Floor plate of a palm-sized toy robot. Datum: ground z = 0, robot's middle, front at −y; mm.
- Skirt above: underside z 4, outer radius 28.4, wall 1.4. Its two fingers, x ±2.3 to ±5.2, lie over the roller's pin at z 4.
- Torso: 2 × 6 screws from below at (±9.5, ±21), lug faces at z 19.8.
- Gearbox feet, 2.2 thick: (±15.9, −6.6 and 18.6), z 10; 2 × 8 screws.
- Board underside z 9.2; 2 × 6 screws at (0, −2.4) and (0, 21.5). It carries a 3 mm infrared lamp at x 0 and two sensors of the same shape at x ±5.3, y −13, tips at z 3.9, and a switch knob at (0, 12.5), tip z 1.6, travel 2.
- Axle y 6, z 8.5: tyres 17 × 2.4 as drawn, at x ±22; stretched on their hubs they measure 17.5 and lift the axle by 0.25; gears 11.7 across, x 16.2 to 18.3, out of fingers' reach.
- Front roller 6.4 × 3.8 on a 1.5 × 8 pin, y −20.5, z 3.2.
- Stay 1.2 off the ground; catch a backward lean by 5°.
- Load: 70 N pulling the torso away. 200,000 a year.

Everything stands on this plate at its own height, so one ABS moulding with posts replaces a stack of brackets. The floor is 1.4 mm thick, from z 2.6 to 4, with a lip inside the skirt.

- **Torso screws:** four pillars have wells from below. At 70 N each screw takes 17.5 N on a ring of 7.5 mm², about 2.3 MPa.
- **Gears:** they dip into the floor, so 0.9 mm troughs close round them and still clear the ground by at least 1.4 mm.
- **Lamp and sensors:** each has its own 4.2 mm tube, which keeps direct light off the sensors. The tubes also bear the board's front.
- **Roller:** its pin drops from above into slots in two 2.9 mm lugs, and the skirt's fingers keep it from lifting out.
- **Leaning back:** a nub at y 23 reaches down to z 1.0. The stretched tyres lift it to 1.4 mm clear, and it catches the robot at 4.7°. A nub that ended at z 1.3 would hang 1.7 mm clear and catch only at 5.7°, 0.7° too late.
- **Switch:** a 16 × 10 mm dish gives a fingertip access to the knob.

Posts and wells all run along z, so the mould needs no slide.

CAD program (CadQuery, mm):

```python
"""Chassis. The floor: its dished rim, the gears' guards and the roller's lugs show."""

import math
import cadquery as cq

FRONT, REAR = -1, 1
LEFT, RIGHT = 1, -1
DRAFT, LEAST_DRAFT = 0.7, 0.55  # degrees
GAP = 0.1  # a side between mouldings that nest, and on the diameter of the roller pin's seat
RIB = 1.2
SCREW_L = 6
LONG_SCREW_L = 8
PILOT_D, CLEAR_D, BOSS_D, WELL_D = 1.6, 2.2, 4, 4.2  # the tapping screws' holes, bosses and wells
BOARD_T = 1
PILLAR_X, PILLAR_Y, PILLAR_Z = 9.5, 21, 19.8
BASE_ROWS = [(4, 28.4, 28.6), (6.4, 29.5, 30), (9.2, 30.1, 30.7), (12, 30.4, 31), (15, 30.5, 31.15), (18, 30.6, 31.25), (21, 30.7, 31.35)]  # z, half width, front
BASE_WALL = 1.4
BASE_Z, BASE_R = BASE_ROWS[0][:2]
FLOOR_Z = 2.6
ROLLER_Y, ROLLER_W, LUG_W, LUG_Z = -20.5, 3.8, 2.9, 1.3
ROLLER_D = 6.4
ROLLER_PIN = (1.5, 8)
NUB_Y, NUB_Z = 23, 1  # the stretched tyres lift it to 1.4 clear, and the robot leans 4.7 degrees before this nub catches it
MAIN_Z = 9.2
MAIN_SCREWS = [(0, -2.4), (0, 21.5)]
SWITCH_Y = 12.5
SWITCH_WINDOW = (4.6, 2.2)
DISH = (16, 10)
DISH_Z = 4.4
SENSOR_Y, SENSOR_PITCH, TUBE_D, TUBE_WALL = -13, 5.3, 4.2, 1
TYRE_X, TYRE_W = 22, 2.4
AXLE_Y = 6  # 4 behind the centre of mass, so that the roller stays down
TYRE_D = 17
STRETCH = 0.6
TYRE_SLOT = (TYRE_W + 1.7, TYRE_D + STRETCH - 1.2)  # in the floor; on its hub the tyre grows by its stretch
MODULE = 0.4  # of the gears
PINION = 9
OUTPUT = 28
SHIFT = 0.35
TOPPING = 0.02  # off the wheels' tips, so that the mould fills them
OUTPUT_W = 2
END_PLAY = 0.15
TOOTH_ROOM = 0.35
GUARD_T = 0.9
CASE_OUT = 18.4
FOOT_X = 15.9
FOOT_Y = 12.6
FOOT_Z = 10
FOOT_T = 2.2
AXLE_Z = TYRE_D / 2
OUTPUT_Z = CASE_OUT - END_PLAY - OUTPUT_W
FEET = [(hand * FOOT_X, AXLE_Y + side * FOOT_Y) for side in (FRONT, REAR) for hand in (LEFT, RIGHT)]
FAR = 60


def tan(degrees):
    return math.tan(math.radians(degrees))


def both(points):
    """Each point and its mirror image in x."""
    return [(s * p[0], *p[1:]) for p in points for s in (1, -1)]


def post(d, length, top, draft=DRAFT):
    """A round post or hole that is d across at its top and grows downward by the draft."""
    start, down = cq.Vector(*top), cq.Vector(0, 0, -1)
    if draft:
        return cq.Solid.makeCone(d / 2, d / 2 + length * tan(draft), length, start, down)
    return cq.Solid.makeCylinder(d / 2, length, start, down)


def pilot(depth, top):
    """The cored hole for a tapping screw."""
    return post(PILOT_D + 0.05, depth, top, -LEAST_DRAFT)


def tyre_slots(height):
    """The tyres' openings in the floor. The skirt is cut to the same outline where it overhangs them."""
    return (
        cq.Workplane("XY")
        .pushPoints(both([(TYRE_X - 0.35, AXLE_Y)]))
        .rect(*TYRE_SLOT)
        .extrude(height)
        .edges("|Z")
        .fillet(1)
    )


SENSORS = [(k * SENSOR_PITCH, SENSOR_Y) for k in (0, LEFT, RIGHT)]


def gear_guards(wall):
    """The troughs in which the output gears run, or with a wall the blisters that close them from below."""
    r, start, end = tip_radius(OUTPUT) + TOOTH_ROOM + wall, OUTPUT_Z - TOOTH_ROOM - wall, CASE_OUT + GAP + wall
    drum = (
        cq.Workplane("XZ")
        .polyline([(start - 0.2, 0), (start, r), (end, r), (end + 0.2, 0)])
        .close()
        .revolve(360, (0, 0, 0), (1, 0, 0))
    )
    return [drum.rotate((0, 0, 0), (0, 0, 1), turn).translate((0, AXLE_Y, AXLE_Z)) for turn in (0, 180)]


def dish(wall):
    """The hollow round the switch's knob."""
    return (
        cq.Workplane("XY", origin=(0, SWITCH_Y, FLOOR_Z))
        .slot2D(*(size + 3 * wall for size in DISH))
        .extrude(DISH_Z - FLOOR_Z + wall, taper=45)
    )


def tip_radius(count):
    return MODULE * (count / 2 + 1 + SHIFT) if count == PINION else MODULE * (count / 2 + 1 - SHIFT) - TOPPING


lip, pin_z = BASE_R - BASE_WALL - 2 * GAP, ROLLER_D / 2
rim = [(BASE_R - 3, FLOOR_Z), (BASE_R - 1.2, FLOOR_Z + 0.3), (BASE_R - 0.4, BASE_Z - 0.6), (BASE_R - 0.2, BASE_Z)]
chassis = (
    cq.Workplane("YZ")
    .moveTo(0, FLOOR_Z)
    .lineTo(*rim[0])
    .spline(rim[1:], includeCurrent=True)
    .lineTo(lip, BASE_Z)
    .lineTo(lip, BASE_Z + RIB)
    .lineTo(lip - 1, BASE_Z + RIB)
    .lineTo(lip - 1, BASE_Z)
    .lineTo(0, BASE_Z)
    .close()
    .revolve(360, (0, 0, 0), (0, 1, 0))
)
chassis = chassis.cut(
    cq.Workplane("XY", origin=(0, -BASE_R, BASE_Z))
    .box(ROLLER_W + 2 * LUG_W + 1.4, 8, 3, centered=(True, True, False))
)
chassis = chassis.cut(
    cq.Workplane("XY", origin=(0, 0, BASE_Z))
    .pushPoints(both([(BASE_R, AXLE_Y)]))
    .rect(2 * (BASE_R - FOOT_X + BOSS_D), 2 * (FOOT_Y + BOSS_D))
    .extrude(3)
)

# pillars for the torso's screws, bosses for the gearboxes and the board, and the line sensor's tubes, which bear the board's front
pillars = both([(PILLAR_X, -PILLAR_Y), (PILLAR_X, PILLAR_Y)])
bosses = [(x, y, FOOT_Z, LONG_SCREW_L - FOOT_T) for x, y in FEET] + [(x, y, MAIN_Z, SCREW_L - BOARD_T) for x, y in MAIN_SCREWS]
for x, y in pillars:
    chassis = chassis.union(post(WELL_D + 2 * RIB - 0.2, PILLAR_Z - FLOOR_Z - 1, (x, y, PILLAR_Z)))
for x, y, z, _ in bosses:
    chassis = chassis.union(post(BOSS_D, z - FLOOR_Z - 1, (x, y, z)))
tubes_h = MAIN_Z - FLOOR_Z - 1
tubes_w = TUBE_D + 2 * TUBE_WALL
spread = 2 * tubes_h * tan(DRAFT)
chassis = chassis.union(
    cq.Workplane("XY", origin=(0, SENSOR_Y, MAIN_Z))
    .slot2D(2 * SENSOR_PITCH + tubes_w, tubes_w)
    .workplane(offset=-tubes_h)
    .slot2D(2 * SENSOR_PITCH + tubes_w + spread, tubes_w + spread)
    .loft(ruled=True)
)

# ribs beside the roller, from the tubes to the front pillars
rib_h = MAIN_Z - FLOOR_Z - 2
rib_l = PILLAR_Y + SENSOR_Y - TUBE_D / 2
spread = 2 * rib_h * tan(DRAFT)
for x, y in both([(ROLLER_W / 2 + LUG_W + RIB, SENSOR_Y - TUBE_D / 2 - rib_l / 2)]):
    chassis = chassis.union(
        cq.Workplane("XY", origin=(x, y, MAIN_Z - 1))
        .rect(RIB - 2 * GAP, rib_l)
        .workplane(offset=-rib_h)
        .rect(RIB - 2 * GAP + spread, rib_l + spread)
        .loft(ruled=True)
    )
chassis = chassis.union(dish(RIB - GAP))
below = cq.Workplane("XY", origin=(0, 0, FLOOR_Z + 1)).rect(2 * FAR, 2 * FAR).extrude(-12)
for guard in gear_guards(GUARD_T):
    chassis = chassis.union(guard.intersect(below))

# the roller's lugs, and the nub that keeps the robot from tipping back
chassis = chassis.union(
    cq.Workplane("XY", origin=(0, ROLLER_Y, (LUG_Z + BASE_Z - 0.5) / 2))
    .box(2 * (ROLLER_W / 2 + 0.3 + LUG_W), 4.6, BASE_Z - 0.5 - LUG_Z)
    .edges("|X")
    .fillet(0.5)
)
chassis = chassis.union(
    cq.Workplane("YZ", origin=(0, NUB_Y, 0))
    .moveTo(0, NUB_Z)
    .spline([(1.3, NUB_Z + 0.4), (2.4, FLOOR_Z + 0.2)], includeCurrent=True)
    .lineTo(0, FLOOR_Z + 0.2)
    .close()
    .revolve(360, (0, 0, 0), (0, 1, 0))
)
for x, y in pillars:
    chassis = chassis.cut(post(WELL_D, PILLAR_Z, (x, y, PILLAR_Z - RIB - GAP)))
    chassis = chassis.cut(post(CLEAR_D, 3, (x, y, PILLAR_Z + 1), 0))
for x, y, z, grip in bosses:
    chassis = chassis.cut(pilot(grip + 0.6, (x, y, z)))
for hollow in [dish(0), *gear_guards(0), *(post(TUBE_D, MAIN_Z, (x, y, MAIN_Z)) for x, y in SENSORS)]:
    chassis = chassis.cut(hollow)
pin_w = ROLLER_PIN[0] + GAP
chassis = chassis.cut(
    cq.Workplane("YZ", origin=(0, ROLLER_Y, pin_z + 1))
    .slot2D(2 + pin_w, pin_w, 90)
    .extrude(ROLLER_PIN[1] / 2 + GAP, both=True)
)

# openings for the tyres, the roller and the switch's knob
chassis = chassis.cut(tyre_slots(DISH_Z + RIB))
chassis = chassis.cut(
    cq.Workplane("XY", origin=(0, ROLLER_Y, 0))
    .rect(ROLLER_W + 0.6, ROLLER_D + 0.8)
    .extrude(DISH_Z + RIB)
)
chassis = chassis.cut(
    cq.Workplane("XY", origin=(0, SWITCH_Y, 0))
    .rect(*SWITCH_WINDOW)
    .extrude(DISH_Z + RIB)
    .edges("|Z")
    .fillet(0.4)
)

result = chassis
```
